For the lower end of a robot's right forearm, a part is needed that turns on the wrist pin inside the left forearm's fork and holds a carbon tube of 12 mm. From the pin's axis and middle plane, the fork's slot is 27 mm wide, its root stands 17.5 mm off, and a round scoop of 19 mm lets the forearm through when the two close to 33°; two bearings of 8 × 16 × 5 mm with 18 × 1.1 mm flanges go in from outside, and over each flange come a 0.5 mm shim and a 1 mm cap. The tube starts at 20.4 mm, with a cross hole at 36 mm for a 3 mm pin; a hand may push the tool, 35 mm below the pin, with 100 N across the plane, splashes occur, and the yearly need is 100.

The slot sets the eye's width. With flange, shim and cap on each side, 21 mm of eye makes 26.2 mm, which leaves 0.4 mm to each ear. The eye is 19 mm across, so 1.5 mm of wall surrounds the 15.99 mm bore and the slot's root stays 8 mm away.

The sleeve is 18 mm thick to pass the 19 mm scoop. Toward the eye it tapers to a 13.5 mm neck at 10 mm from the pin. If the whole push lands here, 100 N × 45 mm gives 4.5 N m, or 4,500 / 242 = 19 MPa.

The socket is 12.2 mm wide and 22 mm deep, with a cross hole 6 mm from its mouth.

I turn neck and sleeve from 7075 bar and mill the eye from both sides. The bore is reamed through from one side, so both bearings line up.

The part in FreeCAD (millimetres):

```python
"""Wrist tongue."""

import math
import FreeCAD as App
import Part
from FreeCAD import Vector

PRESS = 0.01  # of the pivot bearings' outer rings in their light-alloy seats: M7
DOWEL_PRESS = 0.02  # dowel holes are reamed so much under size
GLUE_PLAY = 0.2
EDGE = 0.3
WRIST_BEARING = (8, 16, 5, 18, 1.1)
SEAT_EDGE = 0.2
TUBE_D = 12
SLEEVE_D, SLEEVE_CHAMFER, CROSS_PIN, CROSS_PIN_INSET = 18, 0.8, 3, 6
WRIST_EYE_RADIUS = 9.5
TONGUE_CONE, TONGUE_NECK, TONGUE_LENGTH = (10, 20), 13.5, 42
TONGUE_SEAT, TONGUE_HEEL, TONGUE_THICK = 20, 15, 21


def polar(radius, angle):
    return Vector(radius * math.cos(math.radians(angle)), radius * math.sin(math.radians(angle)), 0)


def half_section(points):
    """A face to revolve, from its corners."""
    return Part.Face(Part.makePolygon([*points, points[0]]))


def bearing_seat(bearing, length):
    """One bore for the two bearings of a link. Its middle is the origin."""
    r = (bearing[1] - PRESS) / 2
    h = length / 2
    corners = [(0, h), (r + SEAT_EDGE, h), (r, h - SEAT_EDGE), (r, SEAT_EDGE - h), (r + SEAT_EDGE, -h), (0, -h)]
    return half_section([Vector(x, 0, z) for x, z in corners]).revolve(Vector(0, 0, 0), Vector(0, 0, 1), 360)


def tube_socket(length, depth, outside, tube, chamfer_size):
    """(length, radius) corners of a sleeve's mouth and of the bore that a tube is bonded in."""
    bore = (tube + GLUE_PLAY) / 2
    return [(length - chamfer_size, outside / 2), (length, outside / 2 - chamfer_size), (length, bore + EDGE), (length - EDGE, bore), (length - depth, bore), (length - depth, 0)]


def cross_pin_hole(length):
    return Part.makeCylinder((CROSS_PIN - DOWEL_PRESS) / 2, 2 * SLEEVE_D, Vector(length - CROSS_PIN_INSET, 0, -SLEEVE_D))


TONGUE_PROFILE = [(TONGUE_CONE[0], TONGUE_NECK / 2), (TONGUE_CONE[1], SLEEVE_D / 2), *tube_socket(TONGUE_LENGTH, TONGUE_LENGTH - TONGUE_SEAT, SLEEVE_D, TUBE_D, SLEEVE_CHAMFER)]


def tongue_outline():
    """The face of the eye, with flanks that run tangent from it to the heel's corners."""
    x, y = TONGUE_CONE[0], TONGUE_HEEL / 2
    angle = math.degrees(math.atan2(y, x) + math.acos(WRIST_EYE_RADIUS / math.hypot(x, y)))
    low, high = polar(WRIST_EYE_RADIUS, -angle), polar(WRIST_EYE_RADIUS, angle)
    heel_low, heel_high = Vector(x, -y, 0), Vector(x, y, 0)
    return Part.Face(Part.Wire([
        Part.LineSegment(low, heel_low).toShape(),
        Part.LineSegment(heel_low, heel_high).toShape(),
        Part.LineSegment(heel_high, high).toShape(),
        Part.Arc(high, Vector(-WRIST_EYE_RADIUS, 0, 0), low).toShape(),
    ]))


def make_wrist_tongue():
    """Ends the right forearm, inside the wrist fork. Origin on the pin."""
    eye = tongue_outline().extrude(Vector(0, 0, TONGUE_THICK))
    eye.translate(Vector(0, 0, -TONGUE_THICK / 2))
    section = half_section([Vector(x, r, 0) for x, r in [(TONGUE_CONE[0], 0), *TONGUE_PROFILE]])
    sleeve = section.revolve(Vector(0, 0, 0), Vector(1, 0, 0), 360)
    tongue = eye.fuse(sleeve).removeSplitter()
    tongue = tongue.cut(bearing_seat(WRIST_BEARING, TONGUE_THICK))
    return tongue.cut(cross_pin_hole(TONGUE_LENGTH))


result = make_wrist_tongue()
Part.show(result)
```
